- Closes the rear electrics box of a mower and carries its controls. It comes off for repairs with ordinary tools.
- Datum: centre plane, front face of the box's front wall, top edge of the side plates.
- Side plates: inner faces 622 apart. Their edge runs level to 85 behind, slopes to a point 190 behind and 99 down, then drops to 180 behind and 254 down.
- Fixings: M6 nuts at y 0, 19 down, in the front wall; and at y ±90 and ±270, 229 down, in a rear sill whose outer face is 164 behind.
- Sponge strips, 8 wide and 3 thick, along the inside of both side plates need 1 mm of squeeze. They lie on ledges 4 under the plates' level and sloping edge, and 162 behind down the rear.
- Five panel devices for 22.5 mm holes: stop, key, voltmeter, charging socket, aerial. Heads up to 42 wide and 20 high; 34 deep behind.
- If the machine backs into a wall, the controls must not touch it.
- Rain. 500 a year.

The lid has to shed rain, press on two seals and hold a panel, and one folded sheet does all three. It is 2 mm DC01, laser-cut and bent three times: a 38 mm lip down the front wall, a level top, a slope and an upright rear panel. At 620 mm wide it clears each side plate by 1 mm, and the sponge closes that slot.

The panel's outer face is 166 mm behind the datum, and the side plates' points reach 190. Heads of 20 mm therefore end about 4 mm short of the points, and a wall meets the plates first.

The five holes sit in one row, 120 mm down, at 90 mm pitch. That leaves at least 54 mm between heads for a gloved hand. Five screws hold the lid, one in front and four along the rear sill, all reached from outside through 6.6 mm holes.

The model, in FreeCAD:

```python
"""Box lid. Top, slope and control panel in one.

x points forward and z up, from the mower's origin: the brief's datum lies at x = -320, y = 0, z = 585.
"""

import FreeCAD as App
import Part
from FreeCAD import Vector
from math import atan2, cos, degrees, radians, sin, tan

SHEET = 2
PLATE = 4
CLEAR = {4: 4.5, 5: 5.5, 6: 6.6, 8: 9, 10: 11, 16: 17.5}  # clearance holes by thread
HALF = 315
INSIDE = HALF - PLATE
TOP = 585
TAIL_TOP = (-405, TOP)
TAIL_POINT = (-510, 486)
BULKHEAD = -320
BOX_BACK = -486
LID_LIP, LID_HEM, LID_SCREW_Z, LID_FRONT_Z = 38, 340, 356, 566
LID_SCREWS = (-270, -90, 90, 270)
PANEL_Z, PANEL_HOLE = 465, 22.5  # 22 mm panel devices, IEC 60947-5-1
PANEL_Y = {"stop": -150, "key": -60, "meter": 30, "socket": -240, "aerial": 120}


def polar(r, angle, about=(0, 0)):
    return about[0] + r * cos(radians(angle)), about[1] + r * sin(radians(angle))


def heading(a, b):
    return degrees(atan2(b[1] - a[1], b[0] - a[0]))


def turns(line):
    return [0, *((heading(b, c) - heading(a, b) + 180) % 360 - 180 for a, b, c in zip(line, line[1:], line[2:])), 0]


def beside(line, gap):
    """The polyline that runs gap to the left of line."""
    ways = [heading(line[0], line[1]), *(heading(a, b) for a, b in zip(line, line[1:]))]
    return [polar(gap / cos(radians(turn / 2)), way + turn / 2 + 90, p) for p, way, turn in zip(line, ways, turns(line))]


def folded(line, t, width):
    """A sheet that lies to the left of line in XZ, centred on y = 0. Its corners all turn left and bend on an inside radius of t."""
    near, far = line, beside(line, t)
    points = [Vector(x, -width / 2, z) for x, z in near + far[::-1]]
    sheet = Part.Face(Part.makePolygon(points + points[:1])).extrude(Vector(0, width, 0))
    for corners, r in ((near[1:-1], 2 * t), (far[1:-1], t)):
        middles = [Vector(x, 0, z) for x, z in corners]
        bends = [e for e in sheet.Edges if any(e.CenterOfMass.distanceToPoint(m) < 0.01 for m in middles)]
        sheet = sheet.makeFillet(r, bends)
    return sheet


def cut_holes(x, places, d):
    """Cutters along x for holes at (y, z) through the sheet whose rear face is at x."""
    return [Part.makeCylinder(d / 2, 3 * SHEET, Vector(x - SHEET, y, z), Vector(1, 0, 0)) for y, z in places]


LID_KNEE = (BOX_BACK, TOP + (BOX_BACK - TAIL_TOP[0]) * tan(radians(heading(TAIL_POINT, TAIL_TOP))))

lip = BULKHEAD + SHEET
lid = folded([(lip, TOP - LID_LIP), (lip, TOP), TAIL_TOP, LID_KNEE, (BOX_BACK, LID_HEM)], SHEET, 2 * (INSIDE - 1))

holes = cut_holes(BULKHEAD, [(0, LID_FRONT_Z)], CLEAR[6])
holes += cut_holes(BOX_BACK, [(y, LID_SCREW_Z) for y in LID_SCREWS], CLEAR[6])
holes += cut_holes(BOX_BACK, [(y, PANEL_Z) for y in PANEL_Y.values()], PANEL_HOLE)

result = lid.cut(holes)
Part.show(result)
```
